When a compartment door on a hotel robot swings open, its hinge-side edge dives into a gap where a child's finger could be sheared. This part fills that gap. Datum: hinge axis and top of the compartment's floor; x rearward, y outward.
- Door edge: sweeps a radius of 19.2 mm about the axis, and runs from 16 mm below the floor to 187 mm above it.
- Jamb: flat upright face at x 21.5, ending outward at y 22.
- A countersunk M4 screw sits in the jamb at y 13, 138 mm up. Its head is 9 mm across, and a driver must reach it with the part in place.
- The door's lever and link sweep wider than the edge, to 23 mm, from 162 mm up. The jamb is open for them there.
- White, wiped daily, touched by guests.
- 2,000 a year.

A finger is safe if the moving edge finds no corner to shear against, so the face is a hollow arc about the hinge axis. Its radius of 20.7 mm leaves about 1.5 mm to the door's edge, too little for a finger to enter, and the edge pushes outward whatever lies there.

The section stays the same over the whole height, so it is an extruded PVC strip, sawn to 176 mm. It runs from 16 mm below the floor, level with the foot of the door's edge, to 160 mm above it, 2 mm short of the lever and link. A strip of 149 mm that starts at the floor would leave the door's edge bare for 38 mm above the strip and 16 mm below it, and a child's finger fits in both places. Above 160 mm the lever and link take the strip's room, so the last 27 mm are asked of the jamb's designer: a cove moulded in one with the jamb, across the outer end of its opening and as far in as the strip reaches. Hollowed to a radius of 24 mm, it clears the lever and link by 1 mm and leaves 4.8 mm to the door's edge. Without it those 27 mm stay open to a finger, so no robot may go to guests before the jamb has it. The strip's flat back lies on the jamb and takes adhesive tape, and the outer side ends flush with the jamb's edge.

The arc covers 74°. At its inner end the strip thins to 0.8 mm, which leaves hardly a step.

One 10 mm hole, drilled in a jig, lets a driver and the 9 mm screw head pass. Left open, it would be a hazard: a child's fingertip fits in it, and the door's edge would shear it at the rim. So a 10 mm push-in plug shuts it. A hollow cutter takes the plug out of the same PVC strip, at the same place in the section, so its face lies flush with the arc. Turned the wrong way round it would stand up to 9 mm out and stop the door, so tape on its back holds it to the screw's head. An M3 screw, turned into a 2.5 mm hole in the plug's middle, pulls it out for the driver; afterwards it goes back with fresh tape. The plug is a piece of its own, and the model below shows the strip without it.

The part in CadQuery (millimetres):

```python
"""Upper finger guard, drawn where it stands in the robot: the brief's datum lies at x -159.5, y 147, z 690."""

import math
import cadquery as cq

DECKS = {"lower": (394, 636), "upper": (690, 867)}  # top of the floor shelf, underside of the roof shelf
DOOR_HALF = 166
SIDE_EDGE = DOOR_HALF + 3  # the door seams lie 3 further out, so that a door on plain pivots clears the side shell
POST_Y = 160
PLUG_D = 10
JAMB_SCREW_ZS = (420, 595, 828)
JAMB_X = -138
HINGE = (-159.5, 147)
GUARD_R = 20.7
GUARD_ARC = 74
GUARD_DROP = 17  # the strip ends 2 mm under the door's lever and link
GUARD_FOOT = 16  # and starts this far below the floor, level with the foot of the door's edge


def polar(r, angle, centre=(0, 0)):
    return centre[0] + r * math.cos(math.radians(angle)), centre[1] + r * math.sin(math.radians(angle))


def guard_outline(z):
    """A cove about the hinge: the door's edge runs close along it, and pushes a finger out instead of shearing it."""
    root, tip = polar(GUARD_R, 0, HINGE), polar(GUARD_R, GUARD_ARC, HINGE)
    return (
        cq.Workplane("XY", origin=(0, 0, z))
        .moveTo(*root)
        .lineTo(JAMB_X, root[1])
        .lineTo(JAMB_X, SIDE_EDGE)
        .lineTo(tip[0], SIDE_EDGE)
        .lineTo(*tip)
        .threePointArc(polar(GUARD_R, GUARD_ARC / 2, HINGE), root)
        .close()
    )


def guard_holes(name):
    floor, roof = DECKS[name]
    return [(POST_Y, z) for z in JAMB_SCREW_ZS if floor < z < roof]


def finger_guard(name):
    floor, roof = DECKS[name]
    strip = guard_outline(floor - GUARD_FOOT).extrude(roof - floor - GUARD_DROP + GUARD_FOOT)
    # for a driver and the head of the jamb's screw; a plug cut from the same strip shuts it
    holes = (
        cq.Workplane("YZ", origin=(HINGE[0], 0, 0))
        .pushPoints(guard_holes(name))
        .circle(PLUG_D / 2)
        .extrude(JAMB_X - HINGE[0])
    )
    return strip.cut(holes)


result = finger_guard("upper")
```
